- Job: last gear and output shaft of a servo, in one piece. Heights in mm from the underside of its lower bearing.
- Driven by a 10-tooth pinion, module 0.6, 20°, shift +0.5, 11.4 off the axis, teeth from 1.7 to 6.35. Reduction 2.7:1.
- Lower bearing: 10 outside, 2.5 wide, at 0, on a fixed post. Upper bearing: bore 6, from 9.6 to 12.1. End play 0.2.
- A sensor coupling, Ø8.29 x 1.8 with a round key Ø2.49 centred 3.5 off the axis, is pressed in from 2.8 to 4.6.
- Horn: 25-tooth spline, Ø5.9, shaft end at 17.7, M3 screw.
- Room: case walls 8.8 from the axis; a Ø15.15 wheel, 11.4 off, turns between 6.35 and 9.15.
- Load: 1.52 N m stalled with 76 N sideways at 15.95.
- 50,000 a year, greased, indoors.

The ratio fixes 27 teeth, which come out at 17.4 mm over the tips and just clear the case walls. A face of 4 mm carries 183 N at stall: 76 MPa, or about 155 with the tooth form. Free-cutting brass, yielding near 310, takes that and turns, taps and hobs quickly from bar.

The lower bearing sits in a recess under the teeth, inside a 12.4 mm skirt, so only 1.7 mm of its width lies below them. The coupling's pocket lies behind it, with a milled notch for the key. Above the teeth a 7 mm hub passes the neighbouring wheel and stops 0.2 mm short of the upper bearing, which sets the end play. The 5.99 mm journal slips into that bearing.

The spline is broached and runs out into a 5.2 mm neck, below its 5.4 mm roots. With the M3 thread inside, the neck sees 1,520 / 24.6 = 62 MPa of shear at stall.

CAD program (FreeCAD, mm):

```python
"""Output gear. It stands on the underside of its lower bearing; heights that end in _Z count from the case's seam, 0.5 above that."""

import math
import FreeCAD as App
import Part
from FreeCAD import Vector

EDGE_R = 0.15
OUTPUT_CENTRES = 11.4
TIP_CLEARANCE = 0.09  # at the least
MODULE, PRESSURE_ANGLE = 0.6, 20
PINION, WHEEL = 10, 27  # teeth
SHIFT, BACKLASH, THINNING = 0.5, 0.06, 0.04  # shift and thinning are the pinion's
DECK_Z = -2.5
LEAD_IN = 0.3
CLEAR = 0.25
BEARING_BORE = 6
BEARING_D = 10
BEARING_W = 2.5
STACK_FLOAT, OUTPUT_FLOAT = 0.3, 0.2  # end play on each pin, and of the output
THRUST_GAP = STACK_FLOAT / 3  # under, between and over the two gears on the centre pin
WHEEL_GAP = CLEAR + 2 * THRUST_GAP + STACK_FLOAT / 2
WHEEL_1_T, WHEEL_2_T, WHEEL_3_T, OUTPUT_WHEEL_T = 0.8, 1.2, 2.8, 4
STUB_3_L = WHEEL_3_T + 0.15  # its end is the thrust face, and keeps the wheel off the cover
EDGE_BREAK = 0.1
PINION_3_L = OUTPUT_WHEEL_T + OUTPUT_FLOAT + CLEAR + 2 * THRUST_GAP
THRUST_Z = DECK_Z + 0.4
GEAR_1_Z = THRUST_Z + THRUST_GAP
GEAR_2_Z = GEAR_1_Z + WHEEL_1_T + WHEEL_GAP
GEAR_3_Z = GEAR_2_Z + WHEEL_2_T + WHEEL_GAP
WHEEL_3_Z = GEAR_3_Z + PINION_3_L
UPPER_BUSH_Z = WHEEL_3_Z + STUB_3_L + THRUST_GAP
UPPER_BEARING_Z = UPPER_BUSH_Z + 0.2
SPLINE_TEETH, SPLINE_D, SPLINE_ROOT_D, SPLINE_L, SPLINE_CHAMFER = 25, 5.9, 5.4, 3.5, 0.45  # 25T servo horn spline
SPLINE_LAND = 0.12  # of the pitch, on each crest and in each root
NECK_D, NECK_L, SHAFT_TOP_Z = 5.2, 0.7, 17.2
HORN_THREAD = 3
HORN_COUNTERSINK = 4.1
HORN_THREAD_L, HORN_DRILL, HORN_DRILL_L = 5.5, 2.5, 7.5
SKIRT_D, SKIRT_H, HUB_D, WHEEL_CHAMFER = 12.4, 1.7, 7, 0.3
POCKET_D = 8.2
POCKET_DEPTH = 4.6
KEY_D, KEY_X = 2.4, -3.5  # a round key on the coupling's rim lies in a notch of the pocket's wall
OUTPUT_Z = GEAR_3_Z - SKIRT_H
HUB_TOP = UPPER_BEARING_Z - OUTPUT_FLOAT - OUTPUT_Z
SHAFT_TOP = SHAFT_TOP_Z - OUTPUT_Z
JOURNAL_D = BEARING_BORE - 0.01


def polar(radius, angle, z):
    return Vector(radius * math.cos(angle), radius * math.sin(angle), z)


def involute(angle):
    return math.tan(angle) - angle


def wheel_of_mesh():
    """Shift, thinning and tip diameter of the wheel. Where the centres are spread or the teeth are fine, the tips are turned down to keep their clearance."""
    angle, teeth = math.radians(PRESSURE_ANGLE), PINION + WHEEL
    working = math.acos(MODULE * teeth / 2 * math.cos(angle) / OUTPUT_CENTRES)
    shifts = teeth * (involute(working) - involute(angle)) / (2 * math.tan(angle))
    trim = shifts - (OUTPUT_CENTRES / MODULE - teeth / 2) + max(TIP_CLEARANCE / MODULE - 0.25, 0)
    shift = shifts - SHIFT
    return round(shift, 3), round(BACKLASH - THINNING, 3), round(MODULE * (WHEEL + 2 + 2 * (shift - trim)), 2)


WHEEL_SHIFT, WHEEL_THINNING, WHEEL_TIP_D = wheel_of_mesh()


def gear_outline(z):
    """Involute spur teeth, the first one on +x. The hob's root fillets are left out"""
    angle = math.radians(PRESSURE_ANGLE)
    pitch, tip = MODULE * WHEEL / 2, WHEEL_TIP_D / 2
    base, root = pitch * math.cos(angle), pitch - (1.25 - WHEEL_SHIFT) * MODULE  # the root lies inside the base circle
    thickness = MODULE * (math.pi / 2 + 2 * WHEEL_SHIFT * math.tan(angle)) - WHEEL_THINNING

    def half(radius):
        return thickness / (2 * pitch) + involute(angle) - involute(math.acos(min(base / radius, 1)))

    def flank(side):
        curve = Part.BSplineCurve()
        curve.interpolate([polar(r, side * half(r), z) for r in radii])
        return curve.toShape()

    def foot(side):
        return Part.LineSegment(polar(root, side * half(base), z), polar(base, side * half(base), z)).toShape()

    radii = [base + (tip - base) * share for share in (0, 0.05, 0.15, 0.4, 0.7, 1)]
    step = 2 * math.pi / WHEEL
    crest = Part.Arc(*[polar(tip, side * half(tip), z) for side in (-1, 0, 1)]).toShape()
    gap = Part.Arc(*[polar(root, a, z) for a in (half(base), step / 2, step - half(base))]).toShape()
    tooth = [foot(-1), flank(-1), crest, flank(1), foot(1), gap]
    return Part.Wire([edge.rotated(Vector(0, 0, 0), Vector(0, 0, 1), math.degrees(k * step))
                      for k in range(WHEEL) for edge in tooth])


def turned(points):
    """A turned piece, from the (diameter, height) corners of its half section. The seam lies on -x, in a tooth gap and in the key's notch."""
    corners = [Vector(-d / 2, 0, z) for d, z in points]
    section = Part.Face(Part.makePolygon(corners + corners[:1]))
    return section.revolve(Vector(0, 0, 0), Vector(0, 0, 1), 360)


def cut_teeth(outline, tip, z, width):
    """What the hob or cutter takes from a blank: all that lies outside the teeth."""
    teeth = Part.Face(outline).extrude(Vector(0, 0, width))
    return Part.makeCylinder(tip / 2 + 1, width, Vector(0, 0, z)).cut(teeth)


def output_skirt():
    """The outside of the output gear from the skirt's rim to the top of the wheel's rim."""
    tip, top = WHEEL_TIP_D, SKIRT_H + OUTPUT_WHEEL_T
    return [(SKIRT_D - 2 * EDGE_R, 0), (SKIRT_D, EDGE_R), (SKIRT_D, SKIRT_H), (tip - 2 * WHEEL_CHAMFER, SKIRT_H),
            (tip, SKIRT_H + WHEEL_CHAMFER), (tip, top - WHEEL_CHAMFER)]


def output_shaft():
    """The outside of the output gear from the wheel's upper face to the spline's end."""
    top, neck = SKIRT_H + OUTPUT_WHEEL_T, SHAFT_TOP - SPLINE_L - NECK_L
    return [(WHEEL_TIP_D - 2 * WHEEL_CHAMFER, top), (HUB_D, top), (HUB_D, HUB_TOP), (JOURNAL_D, HUB_TOP),
            (JOURNAL_D, neck - EDGE_BREAK), (JOURNAL_D - 2 * EDGE_BREAK, neck), (NECK_D, neck), (NECK_D, neck + NECK_L),
            (SPLINE_D, neck + NECK_L), (SPLINE_D, SHAFT_TOP - SPLINE_CHAMFER), (SPLINE_D - 2 * SPLINE_CHAMFER, SHAFT_TOP)]


def output_recess():
    """The seats of the lower bearing and of the coupling, from the mouth inward."""
    seat_d = BEARING_D - 0.01
    return [(seat_d + 2 * LEAD_IN, 0), (seat_d, LEAD_IN), (seat_d, BEARING_W), (POCKET_D + 2 * LEAD_IN, BEARING_W),
            (POCKET_D, BEARING_W + LEAD_IN), (POCKET_D, POCKET_DEPTH)]


def spline_flute(k, z):
    """The corners of the V flute behind tooth k, drawn on past the crests. The first tooth lies on +x."""
    depth, run = (SPLINE_D - SPLINE_ROOT_D) / 2, 0.5 - SPLINE_LAND
    mouth_r, mouth = SPLINE_D / 2 + depth / 10, SPLINE_LAND / 2 + 1.1 * run
    corners = ((mouth_r, -mouth), (SPLINE_ROOT_D / 2, -SPLINE_LAND / 2), (SPLINE_ROOT_D / 2, SPLINE_LAND / 2), (mouth_r, mouth))
    return [polar(r, (k + 0.5 + share) * 2 * math.pi / SPLINE_TEETH, z) for r, share in corners]


sink, drilled = (HORN_COUNTERSINK - HORN_THREAD) / 2, SHAFT_TOP - HORN_DRILL_L
horn_hole = [(HORN_COUNTERSINK, SHAFT_TOP), (HORN_THREAD, SHAFT_TOP - sink), (HORN_THREAD, SHAFT_TOP - HORN_THREAD_L),
             (HORN_DRILL, SHAFT_TOP - HORN_THREAD_L), (HORN_DRILL, drilled), (0, drilled - 0.3 * HORN_DRILL)]
blank = output_skirt() + output_shaft() + horn_hole + [(0, POCKET_DEPTH)] + output_recess()[::-1]
spline_z = SHAFT_TOP - SPLINE_L
corners = [corner for k in range(SPLINE_TEETH) for corner in spline_flute(k, spline_z)]
serration = Part.makePolygon(corners + corners[:1])

gear = turned(blank)
gear = gear.cut(cut_teeth(gear_outline(SKIRT_H), WHEEL_TIP_D, SKIRT_H, OUTPUT_WHEEL_T))
gear = gear.cut(cut_teeth(serration, SPLINE_D, spline_z, SPLINE_L))
gear = gear.cut(Part.makeCylinder(KEY_D / 2, POCKET_DEPTH, Vector(KEY_X, 0, 0)))

result = gear.removeSplitter()
Part.show(result)
```
